Two upright frame plates of a hand shear stand 15 mm apart and must be joined rigidly at the heel. With x from the heel end and z from the bench, the front plate's top is at z 106, and one half of the cut sheet slides over it. The other half, up to 6 mm thick, leaves the cut with its top at z 113, somewhere between x 194 and 224. It slopes down toward the heel at 10 to 14° and has to pass underneath the joint. The moving blade comes down between the plates from x 129 onward. Cutting forces the plates apart with 28 kN at up to x 260. The frame is steel, painted, and 3,000 are made a year.

The joint has to carry 28 kN × 202 mm = 5.7 kN m about its middle, yet stay out of the way of both halves of the sheet. A wedge does both, save for many offcuts of 6 mm plate: deep at the heel, where there is room, and thin where the offcut passes.

It is S355, 15 mm thick to fill the space, laser cut and welded to both plates. It runs from x 0 to 116, 13 mm short of the moving blade. Its top is level with the front plate at z 106. The underside falls from z 94 at the tip to 76 at the heel. That is 8.8°, less steep than the offcut, so an offcut that clears the tip clears the rest.

Not every offcut clears the tip. One that leaves the cut at x 194 and 10° has its top at z 113 − 78 × tan 10° = 99 there, 5 mm too high, and strikes the end of the wedge. At 10° it passes only from x 224, and at x 194 only if it slopes at 13.7° or more. The 12 mm tip has no 5 mm to give. To let that offcut pass with barely 1 mm to spare, the wedge could be only 6 mm high at the tip and 26 at the heel. Its centroid then lies 214 mm from the load. Even welded right through, the tip would take 28 kN × 214 mm × 70 mm / 1.88 million mm⁴, plus 28 kN / 1,856 mm²: about 240 MPa of shear, where S355 yields at 205. By the same sum the 12 mm tip takes 160, but about 240 if its 11 mm deep weld carries alone. A wedge that kept 12 mm at its tip would have to end at x 86, and would take about 310.

So no wedge in a frame of this length meets the brief, and the choice is the lead engineer's. With both plates and the wedge 30 mm longer at the heel, a 6 mm tip takes about 150 MPa welded right through, or 195 if an 11 mm deep weld carries alone, and every offcut passes, but the shear grows by those 30 mm. If the frame stays as it is, the shear's instructions must have 6 mm plate fed only until the offcut meets the tip, up to 30 mm short of x 194. Every stroke from then on is shorter: at 10° it cuts 36 mm, from x 224 to 260, instead of 66.

The lower front edge has an 11 mm weld bevel at 45°. At the 12 mm high tip it leaves less than 1 mm, so the weld goes practically right through there. The thin tip is the weak spot: its corners may yield locally at full load. Toward the heel the wedge is higher, but the weld is still only 11 mm deep. If it carries alone, the tip takes 28 kN × 202 mm × 58 mm / 1.5 million mm⁴, plus 28 kN / 1,290 mm²: about 240 MPa.

CAD program (FreeCAD, mm):

```python
"""Bridge, drawn as seen from the front: x from the heel end, y up from the bench, z from the rear plate forward."""

import FreeCAD as App
import Part
from FreeCAD import Vector

FOOT_T = 6
BEAM_H = 100
TABLE = FOOT_T + BEAM_H
THROAT = 116
BRIDGE_H, BRIDGE_T, BRIDGE_TIP = 30, 15, 12  # the underside falls less steeply than the offcut
BRIDGE_VEE = 11
RAMP = (0, TABLE - BRIDGE_H), (THROAT, TABLE - BRIDGE_TIP)


def bridge_outline():
    points = [Vector(x, y, 0) for x, y in [*RAMP, (THROAT, TABLE), (0, TABLE)]]
    return Part.Face(Part.makePolygon(points + points[:1]))


def weld_vee(body, size):
    """The body with the front edge of its underside bevelled for the weld."""
    front = max(body.Faces, key=lambda face: face.CenterOfMass.z)
    edge = min(front.Edges, key=lambda edge: edge.CenterOfMass.y)
    return body.makeChamfer(size, [edge])


bridge = weld_vee(bridge_outline().extrude(Vector(0, 0, BRIDGE_T)), BRIDGE_VEE)

result = bridge
Part.show(result)
```
